Supply air crosses from an aluminium valve body into a plastic housing screwed against it. This seal surrounds the crossing.

- The housing has a slot-shaped recess, 1.1 mm deep and 4.4 mm wide with round ends, whose end centres are 7.15 mm apart. A channel 2 mm wide runs down its middle and must stay open.
- The body's face is flat and machined. A 2.3 mm air hole opens at one end centre.
- The two faces close metal to plastic, pulled by two M2 screws, so the seal must not hold them apart.
- Air up to 10 bar, slightly oily; damp outside.
- Quantity: 10,000 a year.

Oily air calls for nitrile rubber. The seal follows a slot, which a standard O-ring would have to be bent into, so I press it in a mould to its own shape.

The loop is 4.2 mm wide outside, 0.1 mm a side inside the recess, with a wall 1 mm thick. That leaves 2.2 mm open in the middle, just clear of the channel.

Free height is 1.4 mm in a 1.1 mm recess, a squeeze of 0.3 mm or 21%. Edges rounded to 0.45 mm make the section nearly an oval. It touches first along a narrow crown, so the small screws can close it, and the rounded corners give the squeezed rubber somewhere to go. Its section of about 1.23 mm² goes into 1.32 mm² of room, so the faces still meet.

The part in CadQuery (millimetres):

```python
"""Housing gasket."""

import math

import cadquery as cq

PILOT_WAY = (9.7, -4.8)
PILOT_IN_X = 15
GASKET_W = 4.2
GASKET_WALL = 1
GASKET_H = 1.4


def transfer_slot(width):
    """A slot from the body's air hole, at PILOT_WAY, to the recess's other end centre, at (PILOT_IN_X, 0)."""
    (ax, ay), (bx, by) = PILOT_WAY, (PILOT_IN_X, 0)
    length = math.hypot(bx - ax, by - ay) + width
    angle = math.degrees(math.atan2(by - ay, bx - ax))
    return cq.Workplane("XY").center((ax + bx) / 2, (ay + by) / 2).slot2D(length, width, angle)


gasket = (
    transfer_slot(GASKET_W)
    .extrude(GASKET_H)
    .cut(transfer_slot(GASKET_W - 2 * GASKET_WALL).extrude(GASKET_H))
    .faces("<Z or >Z")
    .edges()
    .fillet(0.45)
)

result = gasket
```
